One small pin does two jobs in a lamp's arm, and I want the same part for both. It spans two steel plates, each 1.52 mm thick, whose inner faces are 13.7 mm apart. Their holes are 3.1 mm. The plates are clamped together by other screws, and the pin must take none of that force. Nor may it stand out more than 0.5 mm beyond the plates, because a cover and nuts lie close by.

In the first place it stops the arm: a tube 12.7 mm wide strikes it between the plates. If the user pushes on with 15 N, the leverage makes that 670 N. In the second, two thin plates with 3.92 mm holes are pressed on its middle and load it with 240 N. Between the plates it must measure 4 mm across. Two per lamp, 40,000 a year, for dry rooms.

The pin is trapped by its own shoulders, so it needs no fastening. The 4 mm body is 13.1 mm long between shoulders, against 13.7 between the plates. The 0.6 mm of end play keeps the clamping force off it. The ends are 3 mm across, and the whole is 16.74 mm long, flush with the plates' outer faces when centred and about 0.3 mm proud of one when not.

The stop is the worse load. With 670 N spread over the tube's width, the middle bends at about 1.5 N m, and a 4 mm section sees some 240 MPa. Users will push harder than 15 N, so I want a large reserve: 23MnB4 bolt steel, hardened to 34 HRC, has about four times that strength.

Turning would waste wire and time on so plain a shape. Cold heading forms both ends from wire at this volume. A 0.3 mm cone at each shoulder leads the pressed plates on. Zinc plating is enough indoors.

The part in FreeCAD (millimetres):

```python
"""Shoulder pin. Trapped between two plates, as a stop or the anchor plates' stay."""

import FreeCAD as App
import Part
from FreeCAD import Vector

TUBE = 12.7
WASHER_T = 0.5
PLATE_T = 1.52
INNER = TUBE / 2 + WASHER_T
OUTER = INNER + PLATE_T
PIN_D = 4
PIN_END_D = 3
PIN_SHOULDER = INNER - 0.3  # the pins have end play and take none of the pivots' clamping force
PIN_HALF = [(0, OUTER), (PIN_END_D / 2, OUTER), (PIN_END_D / 2, PIN_SHOULDER), (PIN_D / 2, PIN_SHOULDER - 0.3)]
PIN_PROFILE = [(r, -z) for r, z in PIN_HALF] + PIN_HALF[::-1]

points = [Vector(r, 0, z) for r, z in PIN_PROFILE]
profile = Part.Face(Part.makePolygon(points + points[:1]))
result = profile.revolve(Vector(0, 0, 0), Vector(0, 0, 1), 360)
Part.show(result)
```
